The stay that locks a drone's folding arm is a light welded lattice of two 16 mm aluminium tubes, and this is its first diagonal, beside the hinge. From the point where it meets the lower tube's axis, it rises 172 mm and runs 119 mm away from the hinge to the axis of the level upper tube; the lower tube climbs at 7.5 degrees in the same direction. It takes up to 420 N of push or pull, the crew swings the stay by hand, and the yearly need is 80.

With 420 N to carry, low mass decides. A 10 × 1 tube has 28 mm² of section, so the stress is 15 MPa, far below the 115 MPa that 6061 bears beside a weld. Over 210 mm it would buckle only at about 4.5 kN. I go no thinner than 1 mm, because a hand weld would burn through.

Solid rod of the same strength in buckling would be 8.8 mm thick and weigh more than twice as much.

Both ends are notched at 16 mm diameter. The upper notch follows a level tube, and the lower one is turned by 7.5 degrees to match the slope. The lace then rests on both chords in the jig without a gap, which a thin wall needs for a sound weld. It is painted with the finished stay.

The part in CadQuery (millimetres):

```python
"""Stay lace A, lying along x: the origin is where its axis meets the lower tube's axis, and z points to the side that is uppermost in the stay."""

import math
import cadquery as cq


def sin(angle):
    return math.sin(math.radians(angle))


def cos(angle):
    return math.cos(math.radians(angle))


X = cq.Vector(1, 0, 0)
Z = cq.Vector(0, 0, 1)
STAY_CHORD_D = 16
STAY_LACE_D, STAY_LACE_WALL = 10, 1
TOP = 700
MAST_X = 1240
NODE_GAP = 9
HINGE_X, HINGE_Y, ARM_L, ARM_ANGLE = 412, 430, 1930, 12
STAY_OFFSET = 48
STAY_LOW = (520, 672)
STAY_NODES = (55, 180, 320, 465, 590, 710, 810, 900)
LOCK = (125, 110)
TIP_XY = cq.Vector(HINGE_X + ARM_L * cos(ARM_ANGLE), HINGE_Y + ARM_L * sin(ARM_ANGLE), 0)
STAY_XY = TIP_XY + cq.Vector(sin(ARM_ANGLE), -cos(ARM_ANGLE), 0) * STAY_OFFSET
STAY_RUN = cq.Vector(MAST_X + LOCK[0], LOCK[1], 0) - STAY_XY
STAY_L = STAY_RUN.Length


def stay_low(s):
    return STAY_LOW[0] + (STAY_LOW[1] - STAY_LOW[0]) * s / STAY_L


def saw_back(x, d, axis):
    """How far from the end point the saw cuts: 0.5 to 1 mm behind the tips of the notch's ears, at a whole or half millimetre, which blunts them."""
    rim = [cq.Vector(0, cos(a), sin(a)) * (STAY_LACE_D / 2) for a in range(0, 360, 15)]
    u = (X * (-1 if x else 1)).cross(axis)
    meets = [(-u.dot(v) + math.sqrt(u.dot(v) ** 2 - u.dot(u) * (v.dot(v) - d * d / 4))) / u.dot(u) for v in (p.cross(axis) for p in rim)]
    return math.ceil(2 * min(meets) + 1) / 2


# The first diagonal, from the lower chord to the top chord
a = cq.Vector(STAY_NODES[0] + NODE_GAP / 3, 0, stay_low(STAY_NODES[0] + NODE_GAP / 3))
b = cq.Vector(STAY_NODES[1] - NODE_GAP / 3, 0, TOP)
length = (b - a).Length
along = (b - a).normalized()
up = along.cross(Z).cross(along).normalized()

# Each notch as (distance along, diameter, direction) in the piece's own frame
hosts = (cq.Vector(1, 0, stay_low(1) - stay_low(0)).normalized(), X)
notches = [(x, STAY_CHORD_D, cq.Vector(host.dot(along), 0, host.dot(up))) for x, host in zip((0, length), hosts)]

start = saw_back(*notches[0])
end = length - saw_back(*notches[1])

part = (
    cq.Workplane("YZ", origin=(start, 0, 0))
    .circle(STAY_LACE_D / 2)
    .circle(STAY_LACE_D / 2 - STAY_LACE_WALL)
    .extrude(end - start)
)
for x, d, axis in notches:
    host_tube = cq.Workplane(cq.Plane((x, 0, 0), (0, 1, 0), axis)).circle(d / 2).extrude(100, both=True)
    part = part.cut(host_tube)

result = part
```
